This bracket carries a centrifuge's lid lock and guides its sprung brass bolt, 2 mm wide and 14 mm high, which slides 6 mm sideways into the lid's hook and stops with its shoulders on the guide; 400 a year, with spills dripping from above. From the point where the bolt's axis leaves the guide, three M3 bushes end 14.5 mm above (12 mm inboard, 16 mm ahead and behind; 56 mm inboard, 16 mm ahead), a solenoid's top lies 13 mm above with M3 threads 39 and 55 mm inboard, two microswitches back to back share M2 screws 20.5 mm below and 4.75 mm either side, and a 3.5 mm release rod passes 16 mm behind. The hook lifts the bolt with 85 N at 3.5 mm outboard while the solenoid's plunger holds its tail 11.5 mm inboard, and a chamber of 131 mm radius stands centred 116 mm inboard and 132 mm behind.

One L of 1.5 mm stainless 304, laser cut with a single bend, keeps guide, solenoid and both switches in line with each other. The top plate hangs from the bushes and carries the solenoid under it; the upright plate is the guide, with a switch on each face.

The bolt's slot is 2.6 x 14.6 mm, which gives 0.3 mm of play a side. Stainless needs no coat against spills, so nothing narrows the slot. With the bolt's tail held, the guide takes 85 x 15 / 10.75 = 119 N. On an edge 2 mm wide and 1.5 mm thick that is 40 MPa, well within what the steel bears.

The bracket is 42 mm wide at the guide. Kept at that width, the top plate's far rear corner would lie 123 mm from the chamber's axis, inside its wall. The plate is therefore cut back to 30 mm over its last 44 mm, which leaves 2.5 mm of air. A 4 mm hole beside the slot lets the release rod through.

The part in FreeCAD (millimetres):

```python
"""Lock bracket. The bolt's axis leaves the guide at (116, 81, 252); x runs outboard, y to the rear and z up."""

import math

import FreeCAD as App
import Part
from FreeCAD import Vector

SHEET = 1.5
HEAVY = 2
DECK = 286
UNDER_DECK = DECK - SHEET
CLEAR = {2: 2.4, 3: 3.4, 4: 4.5, 5: 5.5, 6: 6.6}
PANE_T = 18
LOCK_Y = 81
BOLT_Z = 252
HOOK_TIP = 241
BOLT_H = 14
GUIDE_X = 116
RELEASE_Y, RELEASE_D = LOCK_Y + 16, 4  # hole for the release rod, behind the slot
SLOT_PLAY = 0.6
COIL_X = 52
LOCK_TOP = UNDER_DECK - PANE_T
LOCK_BUSHES, COIL_SCREWS = [(60, 65), (104, 65), (104, 97)], [(61, LOCK_Y), (77, LOCK_Y)]
LID_SWITCH_Z, LID_SWITCH_HOLES = HOOK_TIP - 9.5, (LOCK_Y - 4.75, LOCK_Y + 4.75)
UP = Vector(0, 0, 1)
RIGHT = Vector(1, 0, 0)


def block(xs, ys, zs):
    """A box between two x, two y and two z."""
    return Part.makeBox(*(abs(b - a) for a, b in (xs, ys, zs)), Vector(*(min(v) for v in (xs, ys, zs))))


def folded(x, z, bottom, end, y0, y1, t=SHEET):
    """Sheet from (x, bottom) up to the fold at (x, z) and across to (end, z), the metal inside, from y0 to y1."""
    cx, cz = x - 2 * t, z - 2 * t  # centre of the bend

    def bend(radius, angle):
        a = math.radians(angle)
        return Vector(cx + radius * math.cos(a), y0, cz + radius * math.sin(a))

    outer = [bend(2 * t, a) for a in (0, 45, 90)]
    inner = [bend(t, a) for a in (90, 45, 0)]
    leg_out, leg_in = Vector(x, y0, bottom), Vector(x - t, y0, bottom)
    top_out, top_in = Vector(end, y0, z), Vector(end, y0, z - t)
    section = Part.Wire([
        Part.LineSegment(leg_out, outer[0]).toShape(),
        Part.Arc(*outer).toShape(),
        Part.LineSegment(outer[2], top_out).toShape(),
        Part.LineSegment(top_out, top_in).toShape(),
        Part.LineSegment(top_in, inner[0]).toShape(),
        Part.Arc(*inner).toShape(),
        Part.LineSegment(inner[2], leg_in).toShape(),
        Part.LineSegment(leg_in, leg_out).toShape(),
    ])
    return Part.Face(section).extrude(Vector(0, y1 - y0, 0))


def punch(sheet, d, places, way=UP, reach=8):
    """Cuts round holes through the sheet at these places."""
    for place in places:
        sheet = sheet.cut(Part.makeCylinder(d / 2, reach, Vector(*place) - way * (reach / 2), way))
    return sheet


bracket = folded(GUIDE_X, LOCK_TOP, LID_SWITCH_Z - 6, COIL_X, 60, 102)
bracket = bracket.cut(block((COIL_X, 96), (LOCK_Y + 9, 102), (BOLT_Z, DECK)))
slot_w, slot_h = HEAVY + SLOT_PLAY, BOLT_H + SLOT_PLAY
bracket = bracket.cut(block(
    (GUIDE_X - 3, GUIDE_X + 3),
    (LOCK_Y - slot_w / 2, LOCK_Y + slot_w / 2),
    (BOLT_Z - slot_h / 2, BOLT_Z + slot_h / 2),
))
bracket = punch(bracket, CLEAR[3], [(x, y, LOCK_TOP) for x, y in LOCK_BUSHES + COIL_SCREWS])
bracket = punch(bracket, CLEAR[2], [(GUIDE_X, y, LID_SWITCH_Z) for y in LID_SWITCH_HOLES], RIGHT)
bracket = punch(bracket, RELEASE_D, [(GUIDE_X, RELEASE_Y, BOLT_Z)], RIGHT)

result = bracket.removeSplitter()
Part.show(result)
```
